A robot's turret must not turn past its end of travel if the controller fails. This part stands upright in the fixed base and takes the blow. Heights count from the top of the base's socket.

- Socket: 25 mm bore, 54 deep, in ductile iron.
- An M8 set screw reaches it from the side at height -35.
- A polyurethane sleeve, 24 mm bore and 59 high, is stretched over the free length.
- The turret's lug strikes between heights 43 and 59.
- In a runaway this part must give way before the base does. The base stands 38 kN at the lug.
- It must be replaceable from above, where the turret leaves 26 mm clear. No press is available on site.
- Coolant mist. 400 a year.

A sacrificial part should be simple and bend at a known force. A round bar with a neck does that, so this is turned from 42CrMo4, ground on its diameter and blackened.

The steel is tempered to a yield of about 700 MPa, a little under the usual minimum of 750 for this diameter. As the pin leans away, the lug's lower edge bears on it, 43 mm above the socket's mouth, so a plain 25 mm bar folds at the mouth under 25³/6 × 700 / 43 = 42 kN. That is 4 kN over the base's limit, and the steel hardens as it bends: a plain bar does not protect the base.

So the pin has a neck of 22 mm diameter with rounded ends, from 3 mm below the mouth to 20 above. The neck folds under 22³/6 × 700 / 43 = 29 kN, and under 37 kN if the steel hardens to 900 MPa. That is close to the base's limit, so the steel's strength must be held to a narrow band, with a tensile strength of 900 MPa at most. A weaker pin bends further, so whether it stops the turret at full speed and load must be tried on the first arm.

The diameter is 0.02 mm under the bore. The pin slides in by hand and puts no press stress into the iron. A groove 9 mm wide and 22 in diameter takes the set screw. It lies more than 30 mm inside the socket, away from the bending point at the mouth.

The pin is 112 mm long, 53 of it in the socket. An M10 thread in its top takes a puller, and the lower end is chamfered to find the bore.

CAD program (CadQuery, mm):

```python
"""Stop pin. Its axis is z, which counts up from the base's underside; the top of the socket is at z = 145."""

import math
import cadquery as cq

CLOSE_PLAY = 0.02
PITCH = {3: 0.5, 4: 0.7, 5: 0.8, 6: 1, 8: 1.25, 10: 1.5, 12: 1.75, 16: 2}
CORE_HOLE = {3: 2.5, 4: 3.3, 5: 4.2, 6: 5, 8: 6.8, 10: 8.5, 12: 10.2, 16: 14}
DRILL_POINT = 140


def turned(profile):
    """Revolves points (r, z) about z."""
    return cq.Workplane("XZ").polyline(profile).close().revolve(360, (0, 0, 0), (0, 1, 0))


def tapped_hole(z, d, depth):
    """The tool for a tapped hole that goes down from z, with its core hole and drill point."""
    core, floor = CORE_HOLE[d] / 2, depth + 2 * PITCH[d]
    tip = floor + core / math.tan(math.radians(DRILL_POINT / 2))
    return turned([(0, z), (d / 2, z), (d / 2, z - depth), (core, z - depth), (core, z - floor), (0, z - tip)])


STOP_PIN_D = 25
STOP_PIN_Z = (92, 204)
STOP_GROOVE_D = 22
STOP_GROOVE_W = 9
STOP_GROOVE_Z = 110
STOP_NECK_D = 22  # the pin folds here, before the base gives way
STOP_NECK_Z = (142, 165)
STOP_NECK_ROUND = 1.2
STOP_PIN_R = (STOP_PIN_D - CLOSE_PLAY) / 2
STOP_GROOVE = [(r, STOP_GROOVE_Z + side * STOP_GROOVE_W / 2) for r, side in ((STOP_PIN_R, -1), (STOP_GROOVE_D / 2, -1), (STOP_GROOVE_D / 2, 1), (STOP_PIN_R, 1))]
STOP_NECK = [(STOP_PIN_R, STOP_NECK_Z[0]), *[(STOP_NECK_D / 2, z) for z in STOP_NECK_Z], (STOP_PIN_R, STOP_NECK_Z[1])]
STOP_PIN = [(STOP_PIN_R - 1, STOP_PIN_Z[0]), (STOP_PIN_R, STOP_PIN_Z[0] + 2), *STOP_GROOVE, *STOP_NECK, (STOP_PIN_R, STOP_PIN_Z[1] - 1), (STOP_PIN_R - 1, STOP_PIN_Z[1])]
PULLER_HOLE = tapped_hole(STOP_PIN_Z[1], 10, 14)


result = (
    turned([(0, STOP_PIN_Z[0]), *STOP_PIN, (0, STOP_PIN_Z[1])])
    .edges("%CIRCLE")
    .filter(lambda e: round(e.Center().z, 3) in STOP_NECK_Z and e.radius() < STOP_PIN_R - 0.1)
    .fillet(STOP_NECK_ROUND)
    .cut(PULLER_HOLE)
)
```
